This is the upper ring of a rover's hull, between its flanks and its deck. Origin: midway between the pivots; x left, y aft, z up, mm.

- Flanks: 177 mm wide overall, top flat at z 28, falling away in arcs R120 about (y -122.5, z -92) and R90 about (112, -62). Tapped M3 in their tops at x ±76, y -56, 4 and 60.
- Deck sheet: flat at z 58, bent down 20 degrees at y -128 and 108. M2.5 screws at x ±83, y -120, -65, -10, 45, 100; on each slope at x ±70, 33 mm down, and x ±52 and 0, 63 mm down. The slopes are 67.5 mm long and narrow to 120 mm.
- Boards and leads need 140 mm of clear width.
- A 4 mm lead crosses the left wall under the deck at y 8. A 3 mm aerial tube leaves the tail at x 44, z 27.
- Four 4.5 mm motor leads come down through the deck at x ±76.4, y -108 and 88. Their grommets have lips 10 mm long in y that reach out to x ±83.9, 1 mm thick under the sheet.

Pupils lift the rover by it: 78 N. Keep it light. Five a year, used outdoors.

Lifting asks only 78 / 6 = 13 N of each flank screw, so weight decides the material. Acetal has about half the density of aluminium, doesn't rust and mills quickly. Five a year would never pay for a mould.

The walls are 10.5 mm thick, which leaves over 3 mm of plastic on either side of the 3.5 mm holes for the brass inserts along the deck's long edges. Threads cut straight into acetal would wear when pupils open the deck often. The ends are 14.5 mm thick.

A 5 mm ledge lies on the flanks and takes the six M3 screws. Their heads would touch the wall, so I scallop it between the deck screws, down to 4.5 mm, which also clears the grommets' lips and saves weight. The opening is 144 mm wide.

The underside is cut to the flanks' arcs. The upper rim is rounded at 2.5 mm for the hands. A 5 mm notch that the deck closes takes the lead, and a 2.85 mm hole grips the aerial tube.

The model, in CadQuery:

```python
"""Frame."""

from math import acos, cos, degrees, radians, sin, sqrt, tan
import cadquery as cq

CLEAR = {2: 2.4, 2.5: 2.9, 3: 3.4}
AXLE_SPAN = 115
PIVOT_SPAN = 220
SWING = 30
PIVOTS = (-PIVOT_SPAN / 2, PIVOT_SPAN / 2)
MODULE = 1
PINION_TEETH = 20
IDLER_TEETH = 24
SHAFT_DROP = 7
FIRST_MESH = MODULE * (PINION_TEETH + IDLER_TEETH) / 2
LEG = 2 * FIRST_MESH + MODULE * IDLER_TEETH
LEG_ANGLE = degrees(acos(AXLE_SPAN / 2 / LEG))


def on_leg(side, distance):
    return side * distance * cos(radians(LEG_ANGLE)), -SHAFT_DROP - distance * sin(radians(LEG_ANGLE))


def turned_by(point, angle):
    c, s = cos(radians(angle)), sin(radians(angle))
    return point[0] * c - point[1] * s, point[0] * s + point[1] * c


def mirrored(*points):
    return [(side * x, y) for x, y in points for side in (-1, 1)]


AXLES = [on_leg(side, LEG) for side in (-1, 1)]
RAIL_X, RAIL_T = 65.5, 21
SIDE_TOP = 28
FENDER_R, FRONT_ARC_R, REAR_ARC_R, REAR_ARC_Y = 18, 120, 90, 112
AXLE_UP = turned_by(AXLES[1], SWING)
MID_Y = -10  # middle of the upper hull
FRAME_SCREWS_Y = (-56, 4, 60)
FRAME_W, FRAME_TOP, FRAME_WALL, FRAME_EDGE_R, LEDGE_T = 177, 58, 10.5, 2.5, 5
CREASE, NOSE_L, NOSE_ANGLE, TIP_W, TIP_H, CHIN_ANGLE, END_WALL = 118, 66, 20, 124, 12, 35, 14.5
TIP_TOP = FRAME_TOP - NOSE_L * tan(radians(NOSE_ANGLE))
TIP_LOW = TIP_TOP - TIP_H
DECK_SCREW_PITCH = 55
DECK_SCREWS = mirrored(*[(83, MID_Y + DECK_SCREW_PITCH * k) for k in range(-2, 3)])
SLOPE_SCREWS = [*mirrored((70, 33), (52, 63)), (0, 63)]  # across, and down the slope from the crease
INSERT_D = 3.5
INSERT_HOLE_DEPTH = 8
LEDGE_X, OPENING_R, SCALLOP, SCALLOP_R = 72, 10, (168, 45), 4.2
VIDEO_Y, VIDEO_NOTCH = 8, 5  # in the top of the frame's left wall, shut by the deck
WHISKER_AT = (44, 27)
WHISKER_HOLE = 2.85


def front_arc_y():
    y, z = PIVOTS[0] - AXLE_UP[0], AXLE_UP[1]
    centre_z = SIDE_TOP - FRONT_ARC_R
    return y + sqrt((FRONT_ARC_R - FENDER_R) ** 2 - (z - centre_z) ** 2)


def side_members():
    """The room of the side members under the frame: a flat top, falling in an arc at each end."""

    def on_arc(y, r, angle):
        return y + r * sin(radians(angle)), SIDE_TOP - r + r * cos(radians(angle))

    front_y = front_arc_y()
    return (
        cq.Workplane("YZ")
        .moveTo(*on_arc(front_y, FRONT_ARC_R, -60))
        .threePointArc(on_arc(front_y, FRONT_ARC_R, -30), (front_y, SIDE_TOP))
        .lineTo(REAR_ARC_Y, SIDE_TOP)
        .threePointArc(on_arc(REAR_ARC_Y, REAR_ARC_R, 30), on_arc(REAR_ARC_Y, REAR_ARC_R, 60))
        .close()
        .extrude(FRAME_W, both=True)
    )


def frame_plan():
    half = [(TIP_W / 2, -CREASE - NOSE_L), (FRAME_W / 2, -CREASE), (FRAME_W / 2, CREASE), (TIP_W / 2, CREASE + NOSE_L)]
    corners = half + [(-x, -y) for x, y in half]
    return cq.Workplane("XY").polyline([(x, MID_Y + y) for x, y in corners]).close()


def frame_profile():
    """The frame from the side: it rises to a chin at each end. The sketch's x is the hull's y."""
    chin = TIP_LOW / tan(radians(CHIN_ANGLE))
    half = [(CREASE + NOSE_L - chin, 0), (CREASE + NOSE_L, TIP_LOW), (CREASE + NOSE_L, TIP_TOP), (CREASE, FRAME_TOP)]
    corners = half + [(-y, z) for y, z in reversed(half)]
    return cq.Workplane("YZ").polyline([(MID_Y + y, z) for y, z in corners]).close()


def frame_opening():
    """The opening right through the frame."""
    ends = (
        cq.Workplane("XY", origin=(0, MID_Y, 0))
        .rect(2 * LEDGE_X, 2 * (CREASE + NOSE_L - END_WALL))
        .extrude(FRAME_TOP)
    )
    return (
        frame_plan()
        .offset2D(-FRAME_WALL, "intersection")
        .extrude(FRAME_TOP)
        .intersect(ends)
        .edges("|Z")
        .fillet(OPENING_R)
    )


def frame_room():
    """The wider room over the frame's ledges, scalloped between the deck screws."""
    floor = (0, MID_Y, SIDE_TOP + LEDGE_T)
    scallops = (
        cq.Workplane("XY", origin=floor)
        .rarray(1, DECK_SCREW_PITCH, 1, 4)
        .rect(*SCALLOP)
        .extrude(FRAME_TOP)
        .edges("|Z")
        .fillet(SCALLOP_R)
    )
    return (
        cq.Workplane("XY", origin=floor)
        .rect(FRAME_W - 2 * FRAME_WALL, 2 * CREASE)
        .extrude(FRAME_TOP)
        .edges("|Z")
        .fillet(SCALLOP_R)
        .union(scallops)
    )


def deck_slope(end):
    """Plane of the frame's top at the nose (0) or tail (1): y runs down the slope from the crease."""
    return (
        cq.Location((0, MID_Y, FRAME_TOP))
        * cq.Location((0, 0, 0), (0, 0, 1), 180 * (1 - end))
        * cq.Location((0, CREASE, 0))
        * cq.Location((0, 0, 0), (1, 0, 0), -NOSE_ANGLE)
    )


FRAME_SCREWS = mirrored(*[(RAIL_X + RAIL_T / 2, y) for y in FRAME_SCREWS_Y])
DECK_SCREW_SEATS = [
    *[cq.Location((x, y, FRAME_TOP)) for x, y in DECK_SCREWS],
    *[deck_slope(end) * cq.Location((x, y, 0)) for end in (0, 1) for x, y in SLOPE_SCREWS],
]


frame = (
    frame_plan()
    .extrude(FRAME_TOP)
    .intersect(frame_profile().extrude(FRAME_W, both=True))
    .cut(side_members())
)

# the rim of the top, without the creases
frame = (
    frame.edges()
    .filter(lambda e: min(v.Z for v in e.Vertices()) > TIP_TOP - 0.1 and abs(e.Length() - FRAME_W) > 0.1)
    .fillet(FRAME_EDGE_R)
)

frame = frame.cut(frame_room()).cut(frame_opening())

frame_screw_holes = (
    cq.Workplane("XY", origin=(0, 0, SIDE_TOP + LEDGE_T))
    .pushPoints(FRAME_SCREWS)
    .circle(CLEAR[3] / 2)
    .extrude(-LEDGE_T)
)
frame = frame.cut(frame_screw_holes)

insert_hole = (
    cq.Workplane("XZ")
    .polyline([
        (0, 0),
        (INSERT_D / 2, 0),
        (INSERT_D / 2, -INSERT_HOLE_DEPTH),
        (0, -INSERT_HOLE_DEPTH - INSERT_D / 2 / tan(radians(59))),
    ])
    .close()
    .revolve(360, (0, 0), (0, 1))
    .val()
)
for seat in DECK_SCREW_SEATS:
    frame = frame.cut(insert_hole.moved(seat))

video_notch = (
    cq.Workplane("XY", origin=(FRAME_W / 2, VIDEO_Y, FRAME_TOP))
    .rect(2 * FRAME_WALL, VIDEO_NOTCH)
    .extrude(-VIDEO_NOTCH)
)
whisker_hole = (
    cq.Workplane("XZ", origin=(WHISKER_AT[0], MID_Y + CREASE + NOSE_L, WHISKER_AT[1]))
    .circle(WHISKER_HOLE / 2)
    .extrude(END_WALL)
)

result = frame.cut(video_notch).cut(whisker_hole)
```
